Two shear blades for cutting hair turn on this part, and it pulls them together.

Heights are from the head's bearing face, along the axis:

- 0 to 0.25 mm: plastic washer, 4.2 mm bore, 7 mm outside.
- 0.25 to 2.0 mm: swinging half, 4.00 mm round bore. It is fitted over the free end.
- 2.4 to 5.0 mm: fixed half, 3.2 mm square hole. The part must not turn in it.
- 5.15 to 5.55 mm: spring with a 3.2 mm hole.
- 5.7 to 9.3 mm: hand nut, M3 × 0.35. It can come down another 0.12 mm.
- Below 0: a recess 7.3 mm wide and 0.6 mm deep, which the head may not leave.

Loads: 16 N of pull with the blades shut, about 34 N while the nut is turned, and 1,200 N sideways between the halves if the blades jam. The swinging half turns through 20 to 45° all day, oiled, with little shake.

10,000 a year.

The side load decides the steel. On the 1.7 mm of bore that bears, 1,200 N gives about 175 MPa, and on the square's 2.4 × 2 mm flat 250 MPa, so I choose stainless 420 hardened to 50 HRC. The screw is turned from bar, and journal and square are ground after hardening.

The journal is 3.97 mm, 0.03 mm under its bore, and 2 mm long, so it runs right through the swinging half. The square is 3.17 mm across flats. A full square of that size would measure 4.5 mm over its corners and could not pass the 4 mm bore, so the corners are cut back to the journal's diameter. It stops at 4.4 mm, below the fixed half's outer face.

Above it the shank is 3 mm. The first millimetre stays plain so the threading tool can run out, and the M3 × 0.35 thread follows. The domed end at 9.3 mm comes level with the nut. The head is 7 mm wide and 0.6 mm high, and lies flush in its recess.

CAD program (FreeCAD, mm):

```python
"""Pivot screw. From the head's bearing face: journal, square, thread."""

import FreeCAD as App
import Part
from FreeCAD import Vector

BORE_D, JOURNAL_PLAY, JOURNAL_L = 4, 0.03, 2  # the journal runs right through the swinging half
KEY_AF, KEY_PLAY, KEY_L = 3.2, 0.03, 2.4  # the ground square that locates the fixed half and keys the screw
HEAD_D, HEAD_H, HEAD_ROUND = 7, 0.6, 0.3
THREAD_D = 3
SCREW_L, SCREW_DOME = 9.3, 0.4

journal, key_top = (BORE_D - JOURNAL_PLAY) / 2, JOURNAL_L + KEY_L
dome_radius = ((THREAD_D / 2) ** 2 + SCREW_DOME**2) / (2 * SCREW_DOME)

head = Part.makeCylinder(HEAD_D / 2, HEAD_H, Vector(0, 0, -HEAD_H))
head = head.makeFillet(HEAD_ROUND, [e for e in head.Edges if e.BoundBox.ZMax < -HEAD_H / 2])

key_side = KEY_AF - KEY_PLAY
key = Part.makeBox(key_side, key_side, KEY_L, Vector(-key_side / 2, -key_side / 2, JOURNAL_L))
key = key.common(Part.makeCylinder(journal, key_top))

thread = Part.makeCylinder(THREAD_D / 2, SCREW_L - key_top, Vector(0, 0, key_top))
thread = thread.common(Part.makeSphere(dome_radius, Vector(0, 0, SCREW_L - dome_radius)))

screw = head.multiFuse([Part.makeCylinder(journal, JOURNAL_L), key, thread]).removeSplitter()

result = screw
Part.show(result)
```
